- Floor of a cabinet's control compartment. It keeps the hot gas of a circuit breaker, which vents upward 192 mm below, away from relays and wiring.
- Datum: centreline (x), front face of the compartment's rear wall (distances run forward), and the tops of two support rails (heights).
- Support rails: steel angles running front to rear, tops 40 mm wide from x ±325 to ±365. They have 9 mm holes at x ±343, every 25 mm up to 250 mm forward.
- Rear wall: its lower edge is 2 mm above the rails. Gas rises right under it: close the joint.
- Front: a frame rail's rear face, 298 mm forward.
- Sides: uprights with inner faces at x ±365, from 220 to 260 mm forward. The cabinet's side walls have their inner faces at x ±398, and the space between them and the rails is open to the gas below.
- Cables come up through two bushings in 40 mm holes at x ±290, 110 mm forward.
- It carries only cables, and goes in from the front once the body is coated.
- 300 a year.

Hot gas rises against this part, so it is steel: 2 mm galvanised sheet, laser cut and folded once. It goes in after the body is coated, and zinc saves it a coat of its own.

The sheet is 724 mm wide and spans both support rails, with 3 mm to the upright on each side. Its front edge ends 4 mm behind the frame rail.

The shelf has to pass between the uprights, so it can't reach the cabinet's side walls. Alone it would leave a slot 33 mm wide between each support rail and the wall, and hot gas would reach the relays. I close each slot with two loose strips of the same sheet, which lie on the shelf and reach out over the rail. It takes two, as the upright's web runs out to the side wall 260 mm forward and parts the slot. Behind its web the upright is open to the rear, so the rear strip has a tongue that fills it.

The strips go in after the shelf. The front one slides outward in front of the web. The rear one is 256 mm long, but only 220 mm lie free between upright and rear wall. It goes in with its front end low, tilted by 35 degrees, where it takes up 210 mm. As its rear end is let down, the tongue slides forward into the upright. Its rear edge is folded up 20 mm beside the shelf's own fold. The strips leave 1 mm at the uprights, the rear wall and the side walls, but 3 mm between the front strip and the side wall ahead of the upright's foot, and 4 mm at the frame rail.

The joint at the rear wall matters most, as gas rises right under it. I fold the rear edge up to 20 mm, 1 mm in front of the wall. It overlaps the wall by 18 mm, so gas meets a long, narrow gap. The fold also stiffens that edge over the 650 mm between the rails.

Six 9 mm holes take M8 bolts, 50, 200 and 250 mm from the wall, where the rails already have holes. The bolts are 20 mm long, as they hold the strips too: the front strip by one, the rear strip by two. Two 40 mm holes hold the cable bushings. With only cables to carry, the front edge stays flat.

CAD program (OpenSCAD, mm):

```openscad
// Shelf, with the loose strips that close its sides. Its underside, z = 0, lies on the support rails. y runs rearward, and the rear wall's front face is at y = 300.

$fn = 96;

T = 2;  // sheet thickness; the inside bend radius is the same
UPRIGHT_X = 365;
UPRIGHT_Y = [40, 80];  // its web runs out to the side wall at the front end
RAIL_X = 325;  // inner edge of the support rails
WALL_X = 398;  // inner face of the side walls
GAP = 1;  // round the strips
RAIL_BOLT_X = 343;
SHELF_Y = [6, 299];
SHELF_BOLT_Y = [50, 100, 250];  // the first holds the front strip, the others the rear one
SHELF_GROMMETS = [[-290, 190], [290, 190]];
SHELF_LIP = 20;
eps = 0.01;

function arc(centre, r, from, to, steps = $fn / 4) =
    [for (i = [0 : steps])
        let (a = from + (to - from) * i / steps)
        centre + r * [cos(a), sin(a)]];

// Holes up through the sheet, which lies on z = 0.
module holes(points, d) {
    for (p = points)
        translate([p[0], p[1], -eps])
            cylinder(d = d, h = T + 2 * eps);
}

// The section of folded sheet, in (y, z): a flat shelf with a lip turned up at the high y end.
module folded() {
    bend = [SHELF_Y[1] - 2 * T, 2 * T];
    polygon(concat(
        [[SHELF_Y[0], 0]],
        arc(bend, 2 * T, -90, 0),
        [[SHELF_Y[1], SHELF_LIP], [SHELF_Y[1] - T, SHELF_LIP]],
        arc(bend, T, 0, -90),
        [[SHELF_Y[0], T]]
    ));
}

// The right side's two strips from above; the folded section ends them at front and rear.
module strip_plans() {
    foot = WALL_X - T - GAP;  // the upright's foot lies on the side wall
    lip = UPRIGHT_X - 3 + GAP;  // the rear strip's lip begins beside the shelf's
    inside = UPRIGHT_X + T + GAP;  // its tongue fills the upright
    polygon([
        [RAIL_X, 0], [foot, 0], [foot, UPRIGHT_Y[0] - GAP],
        [UPRIGHT_X - GAP, UPRIGHT_Y[0] - GAP], [UPRIGHT_X - GAP, UPRIGHT_Y[1]], [RAIL_X, UPRIGHT_Y[1]]
    ]);
    polygon([
        [RAIL_X, UPRIGHT_Y[1] + GAP], [inside, UPRIGHT_Y[1] + GAP],
        [inside, UPRIGHT_Y[0] + T + GAP], [WALL_X - GAP, UPRIGHT_Y[0] + T + GAP],
        [WALL_X - GAP, SHELF_Y[1] + 1], [lip, SHELF_Y[1] + 1],
        [lip, SHELF_Y[1] - 2 * T - GAP], [RAIL_X, SHELF_Y[1] - 2 * T - GAP]
    ]);
}

// They lie on the shelf; eps keeps them separate pieces.
module strips() {
    translate([0, 0, T + eps])
        difference() {
            intersection() {
                rotate([90, 0, 90])
                    linear_extrude(height = WALL_X)
                        folded();
                translate([0, 0, -eps])
                    linear_extrude(height = SHELF_LIP + 2 * eps)
                        strip_plans();
            }
            holes([for (y = SHELF_BOLT_Y) [RAIL_BOLT_X, y]], 9);
        }
}

module shelf() {
    difference() {
        translate([3 - UPRIGHT_X, 0, 0])
            rotate([90, 0, 90])
                linear_extrude(height = 2 * (UPRIGHT_X - 3))
                    folded();
        holes([for (s = [-1, 1], y = SHELF_BOLT_Y) [s * RAIL_BOLT_X, y]], 9);
        holes(SHELF_GROMMETS, 40);
    }
    strips();
    mirror([1, 0, 0])
        strips();
}

shelf();
```
